Where a robot's forearm leaves the elbow, a ring has to cover the turning gap and give two screws a seat. Distances are from the elbow pivot, along the forearm.

- The forearm tube, 26 mm outside, starts at 49.5 mm and turns with the ring.
- Behind it stands a fixed neck, 30 mm across, up to 46 mm. A bearing flange of the same diameter follows, up to 47.5 mm. The forearm turns ±170° against both.
- The elbow's body ends at 34.6 mm.
- Two M3 x 10 button-head screws at 56 mm, at 150° and 330°, go through the tube into a threaded spindle with a 22.8 mm nose.
- With the elbow folded, the housing leaves room for a radius of 22.3 mm between 34.2 and 67 mm.
- The ring carries no load but the screws' clamping. Sleeves and hands brush against it.
- 50 a year.

The ring needs two bores, a smooth outside and sunk screw seats, with hardly any load. Sintered PA12 gives all of that in one step.

It runs from 35 to 66 mm, so 0.4 mm stays open to the elbow's body. The rear bore is 32.2 mm and clears neck and bearing flange by 1.1 mm all round. The front bore, 26.2 mm, fits the tube.

Outside it is 43 mm across at the back, 0.8 mm inside the room left by the folded elbow. It curves down to 31 mm at the nose, which still leaves a 2.4 mm wall. As drawn, the nose ends in a flat face that stands 2.5 mm above the tube, and its sharp edge can catch a sleeve. That edge must be rounded to 2 mm before the ring is made.

The screw heads bear 17 mm from the axis, on 3.9 mm of nylon, in 6.4 mm counterbores. The rear band has 30 fine grooves, 0.4 mm deep.

The model, in FreeCAD:

```python
"""Forearm collar."""

import math

import FreeCAD as App
import Part
from FreeCAD import Vector

FORE_D = 26
FORE_SCREW = 56
COLLAR_FROM = 35
COLLAR_TO = 66
COLLAR_R = 21.5
TOOL_SCREW_ANGLES = (150, 210, 330, 30)
CLEAR = {2.9: 3.2, 3: 3.4, 3.5: 3.9, 4: 4.5, 5: 5.5, 6: 6.6}


def sin(angle):
    return math.sin(math.radians(angle))


def cos(angle):
    return math.cos(math.radians(angle))


def radial(angle, r, z):
    """A place on a cylinder about z, pointing outward."""
    return Vector(r * cos(angle), r * sin(angle), z), Vector(cos(angle), sin(angle), 0)


def rod(d, start, end, place):
    """A cylinder from start to end along the direction of the place."""
    point, way = place
    return Part.makeCylinder(d / 2, end - start, point + way * start, way)


FORE_COLLAR_SCREWS = [radial(a, 17, FORE_SCREW) for a in TOOL_SCREW_ANGLES[::2]]
COLLAR_BORES = [(FORE_D / 2 + 0.1, COLLAR_TO), (FORE_D / 2 + 0.1, 49.7), (FORE_D / 2 + 0.6, 49.2), (16.1, 49.2), (16.1, COLLAR_FROM + 0.5), (16.6, COLLAR_FROM)]
start = COLLAR_FROM
end = COLLAR_TO
r = COLLAR_R
tip_r = 15.5
bores = COLLAR_BORES
ribs = 30
holes = FORE_COLLAR_SCREWS
hole_d = 3

band = start + 0.45 * (end - start)
points = [Vector(x, 0, z) for x, z in [(tip_r, end), *bores, (r - 1, start), (r, start + 1), (r, band)]]
outline = Part.makePolygon(points)
arc = Part.Arc(points[-1], Vector((r + tip_r) / 2 + 0.7, 0, (band + end) / 2), points[0])
profile = Part.Face(Part.Wire(outline.Edges + [arc.toShape()]))
collar = profile.revolve(Vector(0, 0, 0), Vector(0, 0, 1), 360)

groove = Part.makeBox(1.4, 1, band - 1 - start, Vector(r - 0.4, -0.5, start))
cuts = [groove.rotated(Vector(0, 0, 0), Vector(0, 0, 1), (k + 0.5) * 360 / ribs) for k in range(ribs)]
collar = collar.cut(cuts)

for hole in holes:
    collar = collar.cut(rod(CLEAR[hole_d], -8, 0, hole))
    collar = collar.cut(rod(2 * hole_d + 0.4, 0, 8, hole))

result = collar
Part.show(result)
```
